The underside of a robot's arch should glow evenly. This part is the diffuser, and closes the arch from below. LEDs at 10 mm pitch cover a 200 mm wide band; its face is level at a height of 998 mm, turns down through 86 mm radius shoulders, and ends upright at x = ±262 mm. The arch's two rims hang down beside it, 214 to 215 mm apart inside, and end 2 mm further in than the LEDs' face. Two 16 mm square clear blocks come down at x = ±120 mm to a height of 989.7 mm; this part is hung from them. An outlet grille lies below, its top at 913 mm, and clean air blows up against this part. People can reach and knock it. Heat from the LEDs is 12 W. Yearly need: 300.

For an even glow the distance to the LEDs should come near their pitch. The blocks set it: with 0.2 mm of adhesive the hidden face lies at 989.5 mm, 8.5 mm from the LEDs.

I form it from opal polycarbonate, which scatters the light and stands knocks. It is 3.1 mm thick. The tool gives the lit side, because that is the side people see, and one piece covers the top and both shoulders without a joint.

Across the arch the lit face is flat over 188 mm, then turns up at 60° through 10 mm rounds. The slope gives draft, and takes the edges up between the rims, so no cut edge shows. Trimmed to 213 mm, the liner has 0.7 to 1 mm of room at each rim.

Its ends are cut level at 914.5 mm, 1.5 mm above the grille.

The part in build123d (millimetres):

```python
"""Light liner."""

import math
from build123d import *

ARCH_X = 272
ARCH_TOP = 1008
SHOULDER_R = 96
SHOULDER_X, SHOULDER_Z = ARCH_X - SHOULDER_R, ARCH_TOP - SHOULDER_R
LINER_N, LINER_T, LINER_Y, LINER_FLAT, LINER_FLARE, LINER_R, LINER_Z = -21.6, 3.1, 106.5, 100, 60, 10, 914.5


def tan(angle):
    return math.tan(math.radians(angle))


def along_arch(section, z0, x1):
    """A section (n, y) carried up the right leg from z0, over the shoulder and in to x1."""
    foot = (Pos(ARCH_X, 0, SHOULDER_Z) * section).face()
    pivot = Axis((SHOULDER_X, 0, SHOULDER_Z), (0, -1, 0))
    with BuildPart() as half:
        revolve(foot, pivot, 90)
        extrude(foot.rotate(pivot, 90), SHOULDER_X - x1, dir=(-1, 0, 0))
        if z0 < SHOULDER_Z:
            extrude(foot, SHOULDER_Z - z0, dir=(0, 0, -1))
    return half.part


def liner_section(grow, reach=30):
    """What lies under the liner's lit face (grow = 0) or under its hidden face (grow = LINER_T)."""
    n, flat = LINER_N + grow, LINER_FLAT - grow * tan(LINER_FLARE / 2)
    tip = (n + 15 * tan(LINER_FLARE), flat + 15)
    with BuildSketch() as section:
        Polygon((n, flat), tip, (LINER_N - reach, tip[1]), (LINER_N - reach, -tip[1]), (tip[0], -tip[1]), (n, -flat), align=None)
        fillet(section.vertices().filter_by(lambda v: abs(v.X - n) < 0.01), LINER_R - grow)
    return section.sketch


half = along_arch((liner_section(LINER_T, 20) - liner_section(0)) & Rectangle(100, 2 * LINER_Y), SHOULDER_Z, 0)
with BuildPart() as liner:
    add(half)
    mirror(about=Plane.YZ)
    split(bisect_by=Plane.XY.offset(LINER_Z))

result = liner.part
```
